One pipe is wanted for two places in a furnace's binder condenser, an upright stainless pot of 106.3 mm bore; distances are from the pot's axis at inlet height. As the inlet it lies level, starts in the 3 mm wall of a hot stainless duct whose inner face is 245.6 mm away, passes a cooled port of 38 mm bore (225 to 110 mm) and a neck of 44 mm bore (110 to 48 mm) without touching either, and must deliver binder vapour inside the pot. As the outlet it hangs from the pot's head, 44 mm up and 33 mm off the axis, encloses a 13.2 mm gas hole 41 mm off the axis, and must draw from well below the inlet yet stay above 0.7 litre of binder on a floor 256 mm down; pressure is equal inside and out, and 40 are needed a year.

Both places can be served by a plain length of stainless steel 304 tube, 35 x 2 mm, sawn to 200 mm. It welds to the stainless duct and head, and with equal pressure inside and out the 2 mm wall has only the pipe's own weight to carry.

As the inlet, 200 mm brings its end to 45.6 mm from the pot's axis, 7.5 mm inside the bore, so vapour leaves it past the cooled port and neck. The 35 mm outside leaves 1.5 mm all round in the port. If it touched there, the pipe would cool and binder would set in it.

As the outlet, the same length puts its mouth 156 mm below the inlet, so the gas must pass down the pot's wall first. The mouth is 100 mm above the floor; 0.7 litre stands 79 mm deep, leaving 21 mm. The 31 mm bore reaches 48.5 mm off axis and takes in the gas hole.

The part in CadQuery (millimetres):

```python
"""Dewax pipe, drawn along z from its own end, not from the pot's axis: the end on z = 0 is welded to the duct or the head, the other is open."""

import cadquery as cq

DEWAX_PIPE = (35, 2, 200)

d, wall_thick, length = DEWAX_PIPE

result = (
    cq.Workplane("XY")
    .circle(d / 2)
    .circle(d / 2 - wall_thick)
    .extrude(length)
)
```
